Design the flange that hangs a cryopump's helium cylinder in the vacuum vessel and carries the drive, which lifts out with its 70 mm displacer seal every 10,000 hours; 300 a year. Heights are from the vessel's neck face, which has a 134 mm bore, eight M5 threads on 166 mm from 22.5°, and a 3.5 mm O-ring in a recess open to the bore, 143.4 mm across and 2.7 mm deep. The stainless cylinder tube, 73.03 mm outside and 70 mm inside, ends at +6 mm; the drive's foot rests at +13 mm, with a 77.94 × 4.5 mm spigot, a 79 × 2.5 mm O-ring round it, and M5 screws on a 62 mm radius at ±15°, ±75°, ±105° and ±140°, reaching 5 to 6 mm down; helium at 2.5 MPa pulls the tube down with 9.6 kN and the drive up with 14 kN.

Two seals and a tube joint meet in this flange, with helium inside and vacuum below. It is 304, turned from plate, so it expands with the stainless tube in the brazing furnace.

The tube enters a 10 mm deep socket from below and stops on a 2 mm lip. The braze sees 9,600 / (π × 73 × 10) = 4.2 MPa. The lip's 70.4 mm bore has a 1.5 mm cone to lead the displacer in.

The hub is 13 mm thick, with 9 mm of M5 thread. Its holes are blind because they lie inside the neck's O-ring, where a through hole would let air into the vacuum. A 78 mm register centres the drive, and the 1.9 mm deep seat squeezes its O-ring by 24%.

The helium forces close through the hub, so the rim that is screwed to the neck is only 6 mm thick. Below it, a 133.85 mm pilot centres the flange and forms the neck O-ring's inner wall.

The model, in CadQuery:

```python
"""Cylinder flange."""

from math import cos, radians, sin
import cadquery as cq

CLEAR = {4: 4.5, 5: 5.5, 6: 6.6}  # clearance holes
GLAND = {1.5: (1.15, 2), 2: (1.5, 2.65), 2.5: (1.9, 3.3), 3.5: (2.7, 4.7)}  # O-ring cord: depth, width
HEAD_D = 180
NECK_BORE = 134
NECK_PCD = 166
PILOT_H = 4
RIM_T, HUB_D, HUB_T, REGISTER_D, REGISTER_H = 6, 152, 13, 78, 5
BORE1 = 70
TUBE1 = 73.025
BRAZE_GAP = 0.08
LIP_H, LIP_PLAY, LIP_CONE = 2, 0.4, 1.5  # over the tube's mouth: stops it in the furnace and leads the displacer in
FOOT_R = 62


def polar(r, *angles):
    return [(r * cos(radians(a)), r * sin(radians(a))) for a in angles]


def circle_of(r, n, start=0):
    return polar(r, *[start + i * 360 / n for i in range(n)])


NECK_SCREWS = circle_of(NECK_PCD / 2, 8, 22.5)
SIDE_FEET, RIGHT_FEET, LEFT_FEET = polar(FOOT_R, 75, 105, -75, -105), polar(FOOT_R, 15, -15), polar(FOOT_R, 140, -140)
FEET = SIDE_FEET + RIGHT_FEET + LEFT_FEET


def rod(d, z0, z1):
    return cq.Workplane("XY", origin=(0, 0, z0)).circle(d / 2).extrude(z1 - z0)


def holes(places, d, z0, z1):
    return cq.Workplane("XY", origin=(0, 0, z0)).pushPoints(places).circle(d / 2).extrude(z1 - z0)


def tube_mouth(inner, outer, z0, z1):
    d = inner + LIP_PLAY
    cone = cq.Solid.makeCone(d / 2, d / 2 + LIP_CONE, LIP_CONE, pnt=cq.Vector(0, 0, z1 - LIP_CONE))
    return rod(outer + BRAZE_GAP, z0, z1 - LIP_H).union(rod(d, z0, z1)).union(cq.Workplane(obj=cone))


depth, width = GLAND[2.5]
flange = (
    rod(HEAD_D, 0, RIM_T).edges("%CIRCLE").chamfer(0.5)
    .union(rod(HUB_D, 0, HUB_T).faces(">Z").edges().chamfer(0.5))
    .union(rod(NECK_BORE - 0.15, -PILOT_H, 0).faces("<Z").edges().chamfer(0.5))
    .cut(tube_mouth(BORE1, TUBE1, -PILOT_H, HUB_T - REGISTER_H))
    .cut(rod(REGISTER_D, HUB_T - REGISTER_H, HUB_T))
    .cut(rod(REGISTER_D + 2 * width, HUB_T - depth, HUB_T))
    .cut(holes(NECK_SCREWS, CLEAR[5], 0, RIM_T))
    .cut(holes(FEET, 5, HUB_T - 9, HUB_T))
    .cut(holes(FEET, 4.2, HUB_T - 11.5, HUB_T))
)

result = flange
```
